- Carries and drives a rubber track of a pool robot. The same wheel goes on all four corners.
- Widths from the track's inner edge.
- Track: 42 mm wide, inner radius 62.6 mm on the wheel; 40 inner teeth a turn, 2.8 mm high, 5.2 mm at the root and 3.2 mm at the tip, from 0 to 25.5.
- Pinion inside the wheel: module 2, 14 teeth, 20°, axis 34 mm from the wheel's, from 1.3 to 15.3. It turns 48/14 times as fast, the same way.
- Fixed bush: 26 mm across at its flange, narrowing by 0.6° a side to 25.3 mm at its inner end, at 1. The flange, 34 mm across and at 33.3, keeps the wheel on.
- Snap-on cap: 71 mm across, rim at 42, four 10 mm hooks that catch at 30.5, at radius 33.4 to 34.1.
- Peak torque 6.9 N m, 27 rpm, in sandy water.
- 80,000 a year.

A pinion that turns the same way as the wheel, inside it, needs an internal gear: 14 x 48/14 = 48 teeth. I mould that ring into the wheel, which saves a joint. Peak tooth force is 6.9/0.048 = 144 N. The shared face is 12.3 mm, so the roots see about 12 MPa, which PP carries, and PP is the cheap choice for a part this large.

Forty gaps in the drum take the track's teeth, with room at their flanks and 0.2 mm under their tips. They stop at a web 25 mm from the wheel's inner face. Outboard of it a cone joins hub and rim, stiffened by 20 radial ribs 1.8 mm thick.

The hub's bore is 26.3 mm at its outer end and narrows with the bush to 25.6 mm, which keeps 0.3 mm of play for running in water. It ends in a pocket for the bush's flange and the cap. Four slots take the cap's hooks. The tool's core forms gear and drum, its cavity the face, the pocket and the bore, so no slides are needed.

The part in CadQuery (millimetres):

```python
"""Wheel. Heights run outward from its inner face, which lies 1 mm outboard of the track's inner edge."""

from math import acos, cos, hypot, pi, radians, sin, tan
import cadquery as cq

SIDES = (-1, 1)
DRAFT = 0.6  # degrees, the least on moulded faces
SKIN = 2.5  # floor of the pocket, which the cap's hooks catch under
PLAY = 0.3  # between mouldings that slip together or run in water
SKIN_R = 1.2
AXLE_Y = 146
LUGS_ROUND, LUGS_STRAIGHT = 20, 14.5  # lug pitches round a whole wheel and along one run: 49 lugs
BELT_T, BELT_MID = 3, AXLE_Y / LUGS_STRAIGHT * LUGS_ROUND / pi  # the teeth have one pitch, on the wheels and between them
BELT_IN = BELT_MID - BELT_T / 2
COG_ROOT = 5.2
COG_TIP = 3.2
COG_H = 2.8
WHEEL_W = 40
WHEEL_WEB = 25
DRUM_IN, RIM_IN = BELT_IN - 4.7, BELT_IN - 2
CONE_R, CONE_Z, POCKET_R, POCKET_Z, POCKET_TOP = 52.5, 32, 34.2, 32, 41
SPOKES, SPOKE_T, SPOKE_FROM = 20, 1.8, 40
CAP_R = 35.5
BARB_AT = 33.4
BARB_W = 10
BUSH_D = 26
WET_MODULE = 2
RING_TEETH = 48
RING_TIP = 46.8
RING_FROM = 2
GEAR_W = 14
WET_BACKLASH = 0.3


def slope(height, angle=DRAFT):
    return height * tan(radians(angle))


def block(origin, width, length, height, draft=DRAFT):
    """A drafted block that stands on the origin."""
    less = slope(height, draft)
    return (
        cq.Workplane("XY", origin=origin)
        .rect(width, length)
        .workplane(offset=height)
        .rect(width - 2 * less, length - 2 * less)
        .loft(ruled=True)
    )


def turned(points):
    """A profile of (radius, height) points, revolved about z."""
    return cq.Workplane("XZ").polyline(points).close().revolve(360, (0, 0, 0), (0, 1, 0))


def around(body, radius, count):
    """Copies of the body, turned about z."""
    shape = body.val()
    return cq.Workplane("XY").polarArray(radius, 0, 360, count).eachpoint(lambda loc: shape.moved(loc))


def radial(radius, angle):
    return (radius * cos(angle), radius * sin(angle))


def teeth(z, module, count, root, tip, thinner):
    """Involute outline at height z with a tooth on +x."""
    pitch = module * count / 2
    base = pitch * cos(radians(20))
    involute = lambda r: tan(acos(base / r)) - acos(base / r)
    half = lambda r: (pi * module / 2 - thinner) / (2 * pitch) + involute(pitch) - involute(r)
    outline = cq.Workplane("XY", origin=(0, 0, z))
    for k in range(count):
        at = 2 * pi * k / count
        rise, fall = ([radial(r, at + s * half(r)) for r in (root, (root + tip) / 2, tip)] for s in SIDES)
        outline = outline.lineTo(*rise[0]) if k else outline.moveTo(*rise[0])
        outline = outline.threePointArc(rise[1], rise[2]).lineTo(*fall[2]).threePointArc(fall[1], fall[0])
    return outline.close().val()


bore, rim, web = BUSH_D / 2 + PLAY / 2, BELT_IN, WHEEL_WEB
ring_root = WET_MODULE * (RING_TEETH / 2 + 1.25)

# ring gear
gear = cq.Solid.makeLoft(
    [
        teeth(
            z,
            WET_MODULE,
            RING_TEETH,
            RING_TIP - slope(z - GEAR_W),
            ring_root - slope(z - GEAR_W),
            -WET_BACKLASH / 2 + 2.2 * slope(z - GEAR_W * 0.75),
        )
        for z in (0, WHEEL_W)
    ],
    True,
)
ring = turned([
    (POCKET_R + 6, RING_FROM), (ring_root + 1.5, RING_FROM),
    (ring_root + 1.5, CONE_Z - 1.5), (POCKET_R + 6, POCKET_TOP - 3.5),
]).cut(cq.Workplane(obj=gear))

wheel = turned([
    (DRUM_IN, 0), (rim - 0.9, 0), (rim - slope(web - 0.6), 0.6), (rim, web), (rim - slope(WHEEL_W - web), WHEEL_W), (RIM_IN + 0.1, WHEEL_W), (RIM_IN - 0.1, web + 2),  # drum
    (CONE_R + 0.2, web + 2), (CONE_R, CONE_Z), (CAP_R + 0.5, POCKET_TOP),  # cone
    (POCKET_R + 0.3, POCKET_TOP), (POCKET_R, POCKET_Z),  # pocket for the hub cap
    (bore + SKIN_R, POCKET_Z), (bore, POCKET_Z - SKIN_R), (bore - slope(POCKET_Z), 0), (bore + 2.2, 0), (bore + 2.6, POCKET_Z - SKIN),  # hub
    (POCKET_R + 2.2, POCKET_Z - SKIN), (POCKET_R + 2.4, POCKET_TOP - 3.3), (ring_root + 0.2, CONE_Z - 2), (ring_root + 0.6, RING_FROM),
    (ring_root + 2.5, RING_FROM), (ring_root + 2.8, web - 0.5), (DRUM_IN - 0.3, web - 0.5),
]).union(ring)

# slots for the hub cap's hooks
slot = block((0, 0, POCKET_Z - SKIN), 2.4, BARB_W + 1, SKIN, -1)
wheel = wheel.cut(around(slot, BARB_AT - 1.1, 4))

# gaps for the track's teeth
gap_in, gap_out = rim - COG_H - 0.2, rim + 1
half_in, half_out = COG_TIP / 2 + 0.3, COG_ROOT / 2 + 0.6
flare = (half_out - half_in) / (gap_out - gap_in)
spread = slope(web + 1)  # the gaps widen towards the inner face
wide_in = half_in + spread * (hypot(1, flare) - flare)
wide_out = half_out + spread * (hypot(1, flare) + flare)
gap = (
    cq.Workplane("XY", origin=(0, 0, -1))
    .polyline([
        (gap_in - spread, -wide_in), (gap_out + spread, -wide_out),
        (gap_out + spread, wide_out), (gap_in - spread, wide_in),
    ])
    .close()
    .workplane(offset=web + 1)
    .polyline([(gap_in, -half_in), (gap_out, -half_out), (gap_out, half_out), (gap_in, half_in)])
    .close()
    .loft(ruled=True)
)
wheel = wheel.cut(around(gap, 0, 2 * LUGS_ROUND))

spoke = block(
    ((SPOKE_FROM + RIM_IN + 1) / 2, 0, web + 1), RIM_IN + 1 - SPOKE_FROM, SPOKE_T, WHEEL_W - web - 1.5, 1
).cut(turned([(0, 0), (CONE_R - 1, 0), (CONE_R - 1, CONE_Z - 0.5), (CAP_R, POCKET_TOP - 1), (0, POCKET_TOP - 1)]))
wheel = wheel.union(around(spoke, 0, SPOKES))

result = wheel
```
